Eight of these legs hold up the table of a stone polishing machine, which makes 480 a year. Each is welded between an 80 wide frame tube with corners rounded to a radius of 16, whose underside is 270 above the floor, and a foot plate 94 square, whose top is 80 above the floor; the M20 stud of a levelling foot comes up through the middle of that plate and stands up to 40 above it. Table, stone and pressing force add up to 28 kN, and on an uneven floor half of that may rest on one leg, with water and slurry running over it.

Since the stud rises inside the leg, the leg has to be hollow. Square tube 80 x 80 x 5 in S235 matches the frame tube's width and leaves a 70 wide hollow round the 20 stud. It stays 7 inside the foot plate's edge all round, which gives the lower weld a ledge. The upper weld is harder: the frame tube is flat over only 48 of its width, so two of the leg's walls end under its rounded corners, with a gap of 4 at their inner face and 16 at their outer. The weld must fill that gap in several runs, to carry load there and to keep slurry out of the leg.

The length is the gap between the two neighbours, 270 - 80 = 190. With 14 kN on one leg, the stress is 14,000 / 1,436 = 10 MPa, and so short a tube won't buckle. At the top, even if only the two walls that touch the frame tube's flat carry, it is 14,000 / (2 x 48 x 5) = 29 MPa, which S235 bears easily. The wall is thicker than strength needs, which suits welding and leaves something for rust.

Two square saw cuts make the part. It has no holes.

CAD program (build123d, mm):

```python
"""Base leg, lying along x with its middle at the origin; in the machine it stands upright."""

from typing import NamedTuple
from build123d import *

SIDES = (-1, 1)
CUT = Mode.SUBTRACT
EDGE_BREAK = 0.4  # on cut edges that a hand meets, where the piece is too large to tumble


class Tube(NamedTuple):
    w: float
    h: float
    wall: float


LEG_TUBE = Tube(80, 80, 5)
LEG_L = 190


def prism(points, plane, t, r=0, mode=Mode.ADD):
    with BuildSketch(plane) as sketch:
        with BuildLine():
            Polyline(*points, close=True)
        make_face()
        if r:
            fillet(sketch.vertices(), r)
    extrude(sketch.sketch, amount=t, dir=plane.z_dir, mode=mode)


def tube(section, length, mitred=False):
    """A hollow section along x; mitred, its long side is at -y, and the tips that make the frame's corner are broken."""
    with BuildSketch(Plane.YZ) as sketch:
        RectangleRounded(section.w, section.h, 2 * section.wall)
        RectangleRounded(section.w - 2 * section.wall, section.h - 2 * section.wall, section.wall, mode=CUT)
    extrude(sketch.sketch, amount=length / 2, both=True)
    for s in SIDES if mitred else ():
        end, half = s * (length / 2 + 1), section.w / 2 + 1
        prism([(end, -half), (end, half), (end - 2 * s * half, half)], Plane.XY.offset(-section.h), 2 * section.h, mode=CUT)
        prism([(end, -half), (end, 2 + EDGE_BREAK - half), (end - s * (2 + EDGE_BREAK), -half)], Plane.XY.offset(-section.h), 2 * section.h, mode=CUT)


with BuildPart() as part:
    tube(LEG_TUBE, LEG_L)

result = part.part
```
